This is the floor of a 1:80 model brake van for indoor use, 150 a year. Measured from its centre, the side skins' inner faces lie 12 mm to each side and the planked ends' 29.2 mm to each end; 0.5 mm linings stand on its rim, and a steel plate of 56 x 22.8 mm lies on top and takes the 1 N coupler pull. It must let through an M1.6 coupler screw 24 mm toward each end, a cross-wall tongue of 1.0 x 6 mm (6 mm across the van) 20.3 mm toward each end, a 4 x 1.0 mm brake tab 9.2 mm to each side at mid-length, and a like tab 23.8 mm toward the guard's end and 4.5 mm to the far side. Near each corner a brass foot 0.76 mm thick, from 10.5 to 26.5 mm along and from 6 mm outward, must bear on the plate and not on the floor.

The floor holds the body square and locates what passes through it, while the steel plate carries the loads. Card is therefore enough, laser-cut in one pass with all its openings. At 1.5 mm it is thicker than the 0.76 mm feet, which lie wholly within it, and it gives the tabs a useful glue depth.

The blank is 58.4 x 24 mm and fills the space between the walls. Four notches, open to the long edges, clear the feet by 0.2 mm, so that only the plate sets their height. Between the notches a neck 11.6 mm wide remains, stiffened by the plate. Slots are 0.25 mm larger than their tabs each way, which leaves room for glue and the cut's scatter. The screw holes are 1.8 mm, so the threads in the plate decide where the couplers sit.

The weakest spot is the 0.7 mm strip between the single tab's slot and the nearest notch. It needs care until the plate is on.

The model, in OpenSCAD:

```openscad
// Floor.

$fn = 96;

THIN = 0.3;
SKIN = 0.5;
BOARD = 1.0;
THICK = 1.5;
SLOT_PLAY = 0.25;
LENGTH = 60;
WIDTH = 26;
// faces of the end planks and of the side framing
END_X = LENGTH / 2 - THIN;
SIDE_Y = WIDTH / 2;
FLOOR_X = END_X - SKIN;
FLOOR_Y = SIDE_Y - 2 * SKIN;
CROSS_X = 20.3;
CROSS_TAB = 6;
FOOT_X = [10.5, 26.5];
FOOT_Y = 6;
FLOOR_GAP = 0.2; // room to the card, so that only the feet bear
BRAKE_Y = 8.7;
CRANK_Y = 4;
CRANK_TOP = [-26.7, -20.9];
FLOOR_TAB = 4;
PIVOT_X = 24;
SCREW_HOLE = 1.8;
COUPLER_SCREWS = [for (s = [-1, 1]) [s * PIVOT_X, 0]];

// Slots for tabs of w x h.
module slots(w, h, places) {
    for (p = places)
        translate(p)
            square([w + SLOT_PLAY, h + SLOT_PLAY], center = true);
}

linear_extrude(height = THICK)
    difference() {
        square([2 * FLOOR_X, 2 * FLOOR_Y], center = true);

        for (p = COUPLER_SCREWS)
            translate(p)
                circle(d = SCREW_HOLE);

        for (sx = [-1, 1], sy = [-1, 1])
            translate([sx * (FOOT_X[0] + FOOT_X[1]) / 2, sy * FLOOR_Y])
                square([FOOT_X[1] - FOOT_X[0] + 2 * FLOOR_GAP,
                        2 * (FLOOR_Y - FOOT_Y + FLOOR_GAP)], center = true);

        slots(BOARD, CROSS_TAB, [[-CROSS_X, 0], [CROSS_X, 0]]);
        slots(FLOOR_TAB, BOARD, [for (s = [-1, 1]) [0, s * (BRAKE_Y + BOARD / 2)]]);
        slots(FLOOR_TAB, BOARD, [[(CRANK_TOP[0] + CRANK_TOP[1]) / 2, CRANK_Y + BOARD / 2]]);
    }
```
